This shaft takes 2.1 N m at 5,820 rpm from a drill bank's gear down to a bevel gear. Heights are from the underside of the lower bearings.

- Bearings, 10 bore: 0 to 12 and 29 to 41, pressed on from the two ends. Their inner rings need locating at 12 and 29; the space between is 19.5 across.
- Cap hole: 10.4, from 41.5 to 45.
- Bevel gear: 10 bore, -9.5 to 0, on a 3 × 3 × 8 key centred at -4.3. A washer under the gear, held by an M4 × 12 screw into your shaft, pulls it up against the bearing.
- Bank gear: 6 mm hexagon bore, underside at 194 with the head up and 244 with it down. It slides under load, in dust. Keep 15 mm engaged and stay below 274.

Yearly need: 1,200.

The sliding hexagon wears, so I choose 42CrMo4, induction hardened to 52 HRC. The shaft is turned, its flats and keyway are milled, and the running surfaces are ground.

A 12 mm collar from 12 to 29 locates both bearing pairs. Journals are 10.004; above them the shaft drops to 9.97 so the upper bearings slide down freely. Reliefs 0.2 deep at the collar let the wheel run out.

The flats are 5.96 across and run from 193.5 to the top at 263, leaving about 18 mm engaged with the head down. Torsion there is 5.3 × 2,100 / 5.96³ = 53 MPa. They are cut on an 8.5 mm step, which gives the cutter a place to run out.

The foot stops at -9, 0.5 short of the washer, so the screw clamps the gear. It is tapped M4, with a 60° centre clear of the thread for grinding.

The part in CadQuery (millimetres):

```python
"""Drive shaft; z = 0 lies 14 above the underside of the lower bearings."""

from math import radians, tan
import cadquery as cq

HEIGHT = 51
AXIS_Z = 16
BREAK = 0.3
EDGE = 0.5
M4_PITCH = 0.7
IN_BORE = 10
IN_W = 6
IN_SEAT = IN_BORE + 0.004
PASS = 0.03  # lets a bearing slide along a shaft to its journal
KEY_W = 3
KEY_L = 8
KEY_SHAFT = 1.8
GEAR_BORE = 10
MOUNT = 21
RECESS = 11.5
SEAT_D = GEAR_BORE - 0.02  # slip fit in the driving gear
SHAFT_SHORT = 0.5
KEY_AT = MOUNT - BREAK - KEY_L / 2
CAP_Z = 20
CAP_H = 11
CAP_TOP = 4
APEX = AXIS_Z - HEIGHT
LOWER, UPPER = APEX + MOUNT, CAP_Z + CAP_H - CAP_TOP - 2 * IN_W  # undersides of the bearing pairs
COLLAR = LOWER + 2 * IN_W  # the shaft's collar reaches from here to the upper pair
CAP_FLOOR = CAP_H - CAP_TOP
CLEAR = 0.5  # keeps the cap off the bearing's seal
ROUND_TOP, STEP_D, SHAFT_TOP = 173, 8.5, 249
PASS_D, JOURNAL_TOP = IN_BORE - PASS, CAP_Z + CAP_FLOOR + CLEAR
HEX, HEX_L, HEX_RUNOUT, TOP_EDGE = 6 - 0.04, 69.5, 3, 1.4  # slides in the drill bank's 6 mm hexagon bore
COLLAR_D, CENTRE_L = 12, 2.5
FOOT_M = 4
FOOT_TAP = 11
FOOT_DRILL = 14
FOOT_CENTRE_D, FOOT_CLEAR_D, FOOT_CLEAR_L = 5.8, 4.3, 2.2  # a 60 degree centre clear of the thread, after DIN 332 D
SHAFT_FOOT = APEX + RECESS + SHAFT_SHORT
RELIEF_W, RELIEF = 1.5, 0.2  # grinding reliefs


def section(*corners):
    """Half section of a turned piece from (diameter, z) corners."""
    return cq.Workplane("XZ").polyline([(d / 2, z) for d, z in corners]).close()


def point(d):
    """Height of a 118 degree drill point."""
    return d / 2 / tan(radians(59))


def make_key():
    """Lies along z, on the floor of a keyway that opens toward +x."""
    return (
        cq.Workplane("YZ")
        .workplane(offset=GEAR_BORE / 2 - KEY_SHAFT)
        .slot2D(KEY_L, KEY_W, 90)
        .extrude(KEY_W)
    )


under, cone = IN_BORE - 2 * RELIEF, (FOOT_CENTRE_D - FOOT_CLEAR_D) / 2 / tan(radians(30))
drill = FOOT_M - M4_PITCH
shaft = section(
    # tapped hole and centre in the foot
    (0, SHAFT_FOOT + FOOT_DRILL + point(drill)), (drill, SHAFT_FOOT + FOOT_DRILL), (drill, SHAFT_FOOT + FOOT_TAP),
    (FOOT_M, SHAFT_FOOT + FOOT_TAP), (FOOT_M, SHAFT_FOOT + FOOT_CLEAR_L),
    (FOOT_CLEAR_D, SHAFT_FOOT + FOOT_CLEAR_L), (FOOT_CLEAR_D, SHAFT_FOOT + cone), (FOOT_CENTRE_D, SHAFT_FOOT),
    # outside, from the foot up
    (SEAT_D - 2 * BREAK, SHAFT_FOOT), (SEAT_D, SHAFT_FOOT + BREAK), (SEAT_D, LOWER), (IN_SEAT, LOWER),
    (IN_SEAT, COLLAR - RELIEF_W), (under, COLLAR - RELIEF_W), (under, COLLAR), (COLLAR_D, COLLAR), (COLLAR_D, UPPER),
    (under, UPPER), (under, UPPER + RELIEF_W), (IN_SEAT, UPPER + RELIEF_W), (IN_SEAT, JOURNAL_TOP), (PASS_D, JOURNAL_TOP),
    (PASS_D, ROUND_TOP - EDGE), (PASS_D - 2 * EDGE, ROUND_TOP), (STEP_D, ROUND_TOP),
    (STEP_D, SHAFT_TOP - TOP_EDGE), (STEP_D - 2 * TOP_EDGE, SHAFT_TOP),
    # centre in the top
    (2 * CENTRE_L * tan(radians(30)), SHAFT_TOP), (0, SHAFT_TOP - CENTRE_L),
).revolve(360, (0, 0), (0, 1))

flat = (
    cq.Workplane("XZ")
    .center(HEX / 2 + HEX_RUNOUT, SHAFT_TOP)
    .slot2D(2 * HEX_L + 2 * HEX_RUNOUT, 2 * HEX_RUNOUT, 90)
    .extrude(STEP_D / 2, both=True)
)
for i in range(6):
    shaft = shaft.cut(flat.rotate((0, 0, 0), (0, 0, 1), 30 + 60 * i))

shaft = shaft.cut(make_key().translate((0, 0, APEX + KEY_AT)))

result = shaft
```
